Under each rotor motor of a spraying drone is a housing with an open pocket for the speed controller. We need its lid. The motor stands on the lid, and its screws pass through.

From the rotor axis, x outward along the arm, in mm:
- flat top of the housing: x -95 to 30, 50 wide;
- pocket: x -90 to 14, 33 wide;
- motor screws: M4 at ±20.5/±20.5;
- two M3 threads at -86/±20.5;
- the motor's round pilot: 32 diameter, 1.8 deep;
- three motor pins in 5.8 mm sleeves at -29, y -7.5, 0 and 7.5;
- the controller's top is 1 below the housing's top, with a 1.5 mm foam pad on it that the lid must squeeze.

The joint carries 170 N of lift and 8 N m of torque, in spray. 2,000 a year.

The lid is clamped between motor and housing, so it must be flat and must not creep. Aluminium sheet does both, and a laser cuts the outline and all openings at once. Anodising guards it against the spray.

It measures 125 x 50 mm, the whole flat top, with 3 mm corners. At 2 mm it is thicker than the motor's pilot is deep, so the pilot stays inside its 32.2 mm hole and can't touch the controller below. The sheet also bridges the 33 mm pocket, and holds the foam down from 1.5 to 1 mm.

One slot, 23.5 x 7 mm, passes all three sleeved pins, which span 20.8 mm. It leaves over 9 mm of metal to the pilot hole. The four motor screws clamp the outer half. Two M3 screws hold the far end, and keep the lid on while the motor is off.

The part in CadQuery (millimetres):

```python
"""Mount cover."""

import cadquery as cq

PLATE = 2
MOUNT_X = (-103, 30)
MOUNT_W = 50
MOUNT_BEVEL = 8
MOTOR_BOLT = 20.5
COVER_SCREW_X = -86
PHASE_X = -29
PHASE_PITCH = 7.5
PILOT_D = 32
CLEAR = {3: 3.4, 4: 4.5, 5: 5.5}


def both(points):
    """The points and their mirror images across the long axis."""
    return [(x, s * y) for x, y in points for s in ((-1, 1) if y else (1,))]


def motor_screws():
    return [(sx * MOTOR_BOLT, sy * MOTOR_BOLT) for sx in (-1, 1) for sy in (-1, 1)]


cover = (
    cq.Workplane("XY")
    .moveTo((MOUNT_X[0] + MOUNT_BEVEL + MOUNT_X[1]) / 2, 0)
    .rect(MOUNT_X[1] - MOUNT_X[0] - MOUNT_BEVEL, MOUNT_W)
    .extrude(PLATE)
    .edges("|Z")
    .fillet(3)
    .faces(">Z")
    .workplane(origin=(0, 0, 0))
    .hole(PILOT_D + 0.2)
    .pushPoints([(PHASE_X, 0)])
    .slot2D(3 * PHASE_PITCH + 1, 7, 90)
    .cutThruAll()
    .pushPoints(motor_screws())
    .hole(CLEAR[4])
    .pushPoints(both([(COVER_SCREW_X, MOTOR_BOLT)]))
    .hole(CLEAR[3])
)

result = cover
```
